When a disk drive stops, this part lifts its 18 heads off nine disks and holds them. The datum is the arms' pivot, with x along the parked arm and z from the mounting pedestal.

The disks are 0.635 mm thick, with 47.5 mm radius about (26.6, 45.8) and mid-planes every 2.2 mm from z = −6.48 to 11.12. Each head's lift tab is at radius 55.5 mm, its slider at 50 and its flexure's nose at 51.7. Parked beams of one disk lie 1.6 mm apart and press toward each other with 20 mN. The arms swing toward +y to load, but at assembly arrive from −y, after the disks.

The pedestal has an M2 thread at (62.5, −1.5) and a 2 mm pin at (62.5, 6.5). Floor and cover are at z = −8.4 and 13.0. In a 200 g knock the disk rims need catching. Yearly need: 2,000,000.

Tabs slide on it at every stop, so it is acetal, which runs dry with little friction. It is injection moulded, with ribs, fins and slots all along x, the way the mould opens.

One rib in each disk's plane serves two tabs. It is 1.6 mm thick at the parking seat, so the beams rest at their own spacing. A hump 0.05 mm higher on each side keeps them there. Toward the disks the rib slopes to 0.7 mm and ends 0.45 mm outside the rim. A slope on the far side lets the heads on at assembly.

Fins 0.9 mm thick reach to x = 50.7 between the flexures' noses and keep opposite sliders from striking each other. The 1.5 mm back wall has slots round the rims, with 0.2 mm clearance on each face.

The 2 mm foot has a 4 mm hole for a metal bush, which takes the screw's load. An open fork fits the pin, so the ramp can slide sideways over the disks.

The part in CadQuery (millimetres):

```python
"""Ramp. One rib in the plane of each disk lifts two tabs, and a fin between the flexures' noses keeps the sliders apart. The slotted wall straddles the disks' rims."""

import cadquery as cq

SIDES = (-1, 1)
DISKS = 9
DISK_T = 0.635
PITCH = 2.2
STACK_Z = 5.0
DISK_ZS = [STACK_Z + i * PITCH for i in range(DISKS)]
TIP_T = 0.6
HEAD_R = 50.0
COMB_Z, COMB_H = STACK_Z + (DISK_T - PITCH - TIP_T) / 2, DISKS * PITCH + TIP_T
RAMP_Z = 11.8
RAMP_FOOT_T = 2.0
RAMP_HOLES = [(62.5, -1.5), (62.5, 6.5)]
RAMP_HOLE = 2.1
BUSH_D = 4.0
RIB_R, RIB_DEPTH, RIB_T, RAMP_WALL = 54.5, 1.4, PITCH - TIP_T, 1.5
RIB = [(-5, 0.6), (-2, RIB_T), (1, RIB_T), (1.2, RIB_T + 0.1), (5.4, RIB_T + 0.1), (6.8, 0.7)]  # thickness along lead-in, seat, hump and slope
SNUBBER_YS, SNUBBER_GAP, FIN_W, FIN_T = (7.8, 10.0), 0.2, 3.0, 0.9

back, front, heel = RIB_R + RIB_DEPTH, RIB_R + RIB_DEPTH + RAMP_WALL, RAMP_HOLES[0][0] + BUSH_D / 2 + 1.2
levels, rear, toe = [z + DISK_T / 2 - RAMP_Z for z in DISK_ZS], RIB[0][0], RAMP_HOLES[1][1] + 1.4

wall = cq.Workplane("XY", origin=(back, rear, COMB_Z - RAMP_Z)).box(
    RAMP_WALL, SNUBBER_YS[1] - rear, COMB_H, centered=False
)

rib = (
    cq.Workplane("YZ", origin=(back, 0, 0))
    .polyline([(y, s * t / 2) for s in SIDES for y, t in RIB[::-s]])
    .close()
    .extrude(-RIB_DEPTH)
)
fin = cq.Workplane("YZ", origin=(RIB_R, 0, 0)).rect(FIN_W, FIN_T).extrude(HEAD_R + 0.7 - RIB_R)
tooth = rib.union(fin)

part = wall
for z in levels:
    part = part.union(tooth.translate((0, 0, z)))

notches = (
    cq.Workplane("XY")
    .pushPoints([(back, SNUBBER_YS[0], z) for z in levels])
    .box(5, 5, DISK_T + 2 * SNUBBER_GAP, centered=(True, False, True))
)
part = part.cut(notches)

foot = (
    cq.Workplane("XY")
    .polyline([(front, rear), (heel, rear + 0.2), (heel, toe), (front, toe + 0.2)])
    .close()
    .extrude(RAMP_FOOT_T)
    .edges("|Z and >X")
    .fillet(0.8)
)
slope = (
    cq.Workplane("XY")
    .box(20, 30, 1, centered=(False, True, False))
    .rotate((0, 0, 0), (0, 1, 0), 1)
    .translate((front, 0, RAMP_FOOT_T))
)
bush_hole = cq.Workplane("XY").moveTo(*RAMP_HOLES[0]).circle(BUSH_D / 2).extrude(RAMP_FOOT_T)
ramp_fork = (
    cq.Workplane("XY")
    .moveTo(RAMP_HOLES[1][0], RAMP_HOLES[1][1] + RAMP_HOLE)
    .slot2D(2 * RAMP_HOLE + 2, RAMP_HOLE, 90)
    .extrude(RAMP_FOOT_T)
)
foot = foot.cut(slope).cut(bush_hole).cut(ramp_fork)

result = part.union(foot)
```
